Please design the hold-down for a 23 kg battery in a cleaning robot. The battery must come out forwards, and a technician can reach only its front.

Take the datum at the battery's middle, on the floor plate. The battery is 320 wide, 175 deep and 232 high, with edges rounded by 5 mm, and stands on 3 mm runners that also guide its sides. A 3 mm foam strip goes between its top and your part.

The floor has one M6 thread, 105.5 mm ahead of the middle. Behind, a fixed 4 mm thick bridge stands with its front face 97 mm from the middle; the opening under it is 31 wide and 3.5 high. Nothing else is available to fix to.

A hard stop gives up to 0.6 g, or 135 N forwards. Air is damp at times. Quantity: 200 a year.

One screw in front and a bridge behind suggest a single hoop with two feet. It is 30 × 3 mm flat bar in S235, bent four times and powder-coated; the stock already has the right width, so only the hole is drilled and the rear foot's end bevelled.

Flat on the floor, the rear foot fits under the bridge with 0.5 mm to spare in height and 1 mm in width. The front foot takes the M6 screw through a 6.6 mm hole. Removing that screw frees the battery.

Inside, the hoop is 176 mm long for the 175 mm battery. Its top is at 237 mm, 2 mm over the battery, which squeezes the foam by a third and stops rattle. But as the battery goes in, the foam is still 3 mm thick and the hoop rides 1 mm high: the top of the rear foot is then at 4 mm, and a square end would catch on the 3.5 mm opening, where nobody can press it down. The upper edge of the rear foot's end therefore has a sloping lead-in, 1.5 mm deep and 6 mm long, across its full width. Its tip enters at 2.5 mm, 1 mm under the bridge, and the slope then draws the hoop down as the battery is pushed in.

At 0.6 g the battery slides before it tips, since tipping needs 82.5/116 = 0.71 g. The 135 N therefore presses low on the front leg, about 8 mm above the floor, where the battery's rounded edge ends. It goes into the foot as shear, about 1.5 MPa in 30 × 3 mm, and bends it with 135 × 6.5 = 880 N mm, or about 20 MPa; S235 yields at 235 MPa. Bends have a 4.5 mm inner radius.

The model, in CadQuery:

```python
"""Battery strap."""

import cadquery as cq

SHEET = 3
PAD_GAP = 2
BATTERY = (320, 175, 232)
HOLD_DOWN = (BATTERY[1] / 2 + 0.5, SHEET + BATTERY[2] + PAD_GAP, 28, 30)  # the battery's strap: half span, height, foot, width
LEAD_IN = (1.5, 6)  # slope on the rear foot's end, which comes in 1 mm high on the unsqueezed foam: depth, length

STRAP_SCREW = (0, -BATTERY[1] / 2 - 18, 0)

y, top, foot, wide = HOLD_DOWN
inner = 1.5 * SHEET  # bend radii
outer = inner + SHEET

# half of the bent sheet, from the middle of the top to the end of the rear foot
half = (
    cq.Workplane("YZ")
    .moveTo(0, top)
    .lineTo(y - inner, top)
    .tangentArcPoint((inner, -inner))
    .lineTo(y, outer)
    .tangentArcPoint((outer, -outer))
    .lineTo(y + foot, 0)
    .lineTo(y + foot, SHEET)
    .lineTo(y + outer, SHEET)
    .tangentArcPoint((-inner, inner))
    .lineTo(y + SHEET, top - inner)
    .tangentArcPoint((-outer, outer))
    .lineTo(0, top + SHEET)
    .close()
    .extrude(wide / 2, both=True)
)
strap = half.mirror("XZ", union=True)

screw_hole = cq.Workplane("XY", origin=STRAP_SCREW).circle(6.6 / 2).extrude(2 * SHEET, both=True)

deep, long = LEAD_IN
lead_in = (  # what the lead-in takes off, drawn past the foot's faces
    cq.Workplane("YZ")
    .polyline([
        (y + foot - 2 * long, SHEET + deep),
        (y + foot + long, SHEET - 2 * deep),
        (y + foot + long, SHEET + deep),
    ])
    .close()
    .extrude(wide, both=True)
)

result = strap.cut(screw_hole).cut(lead_in)
```
